When the carriage of our linear axis is off its rail, the balls along each side would fall out. Keep them in, without touching the rail when it is on.

Datum: the carriage's middle, with y sideways and z = 0 at the height of the balls' centres. The balls are 2.381 mm and sit at y = 13.2, in a row about 31.5 mm long. The rail has a slot behind its track at z = 0, 0.8 mm high and out to y = 15.

Plastic caps close the carriage, with outer faces at x = ±21.5. Each has a groove in that face at z = 0, 0.5 mm wide and deep, running inward from the side to a hole at y = 8. The hole is 1 mm across and 1.5 deep.

There is no load beyond the balls' weight and handling. It lives in grease, goes on by hand after the balls, and we need 24,000 a year.

The balls reach out to y = 14.39 and the slot ends at 15, so there is 0.6 mm for the whole thing. A round wire of 0.4 mm fits. With its centre at y = 14.65 it passes 0.06 mm outside the balls and 0.15 mm short of the slot's end, with 0.2 mm above and below. A flat strip would need an edge finish and gain nothing.

The wire is bent to a shallow U. Its legs lie in the caps' grooves, centred 0.25 mm under the faces, and run in to y = 8. There each end turns inward by 1 mm and snaps into the hole, so it needs no screw and can be sprung off again. Bends have a 0.6 mm radius on the centre line.

Stainless 304 wire is springy as drawn and needs no coating, which on so thin a wire could flake into the tracks.

The part in build123d (millimetres):

```python
"""Ball retainer. Keeps a row of balls in the block while it is off the rail; its hooks snap into the end caps."""

from build123d import *

WIRE_D, WIRE_Y, WIRE_HOOK_Y, WIRE_BEND_R, WIRE_HOOK = 0.4, 14.65, 8, 0.6, 1
BLOCK_L = 32
CAP_T = 5.5
STRIP_T = 0.5
CAP_END = BLOCK_L / 2 + CAP_T


def wire_points():
    """The corners of a ball retainer's centre line: (x, y)."""
    leg = CAP_END - STRIP_T / 2
    half = [(leg, WIRE_Y), (leg, WIRE_HOOK_Y), (leg - WIRE_HOOK, WIRE_HOOK_Y)]
    return [*[(-x, y) for x, y in reversed(half)], *half]


with BuildPart() as wire:
    with BuildLine():
        FilletPolyline(*wire_points(), radius=WIRE_BEND_R)
    with BuildSketch(Plane(origin=wire_points()[0], z_dir=(1, 0, 0))):
        Circle(WIRE_D / 2)
    sweep()

result = wire.part
```
